A machine's hood is wider than its frame on the right. This part carries the hood's right pivot out from the frame's column.

- The column's face is the datum. The friction washer that the hood turns against, 10.2 inside and 20 outside, starts 61 mm out.
- One M6 screw runs through from the outside into the column, tightened to 8 kN. Under its head is the pivot's sleeve, 10 mm outside with a 6.4 mm bore; it passes through the friction washer and stands on this part's outer end.
- The pivot's springs press on the washer with 2.5 kN, and moving the hood drags with 9 N m. The part must not turn and loosen the screw.
- A 3 mm dowel stands out 3 mm from the column, 7.5 mm from the axis.
- If someone pushes the hood's edge against its stop, up to 500 N acts across the axis, 66 mm out.

Indoors; 200 a year.

The sideways force settles the material. I make a 10 mm round with a 6.4 mm bore for the screw; its section modulus is 82 mm³. At the inner flange 500 N x 63 mm gives about 385 MPa, and the screw's 8 kN adds 172 on the 46 mm² of wall. Aluminium would fail. Heat-treated 42CrMo4 bar carries it, turned and zinc-plated.

Each end has a flange, 20 mm across and 3 thick. The inner one spreads the foot on the column, so that the screw's pull resists tipping. The outer one is the seat for the friction washer, over its full face, and for the sleeve inside it.

A 3.1 mm hole through the inner flange fits over the dowel. Should the screw's grip slip, 9 N m at 7.5 mm puts 1.2 kN on the dowel, about 130 MPa on the hole's wall. Overall length is the 61 mm asked for.

The part in FreeCAD (millimetres):

```python
"""Pivot post."""

import FreeCAD as App
import Part
from FreeCAD import Vector

HOOD_X = (-289, 350)
HOOD_ROD = 10
POST_FLANGE = (20, 3)
POST_BORE = 6.4
POST_DOWEL_D = 3
PIVOT_POST_L = sum(HOOD_X)
POST_DOWEL = (0, -7.5, 0)


def turned(rows):
    """A body of revolution about z through rows (diameter, z), or (diameter, z, chamfer)."""
    points = []
    for before, row, after in zip(rows[-1:] + rows, rows, rows[1:] + rows[:1]):
        p, *next_to = (Vector(r[0] / 2, 0, r[1]) for r in (row, before, after))
        points += [p + (q - p).normalize() * row[2] for q in next_to] if len(row) > 2 else [p]
    profile = Part.Face(Part.makePolygon(points + points[:1]))
    return profile.revolve(Vector(0, 0, 0), Vector(0, 0, 1), 360)


(flange, t), length = POST_FLANGE, PIVOT_POST_L
post = turned([(POST_BORE, 0), (flange, 0, 0.3), (flange, t), (HOOD_ROD, t), (HOOD_ROD, length - t), (flange, length - t), (flange, length, 0.3), (POST_BORE, length)])
post = post.cut(Part.makeCylinder((POST_DOWEL_D + 0.1) / 2, t, Vector(*POST_DOWEL)))

result = post
Part.show(result)
```
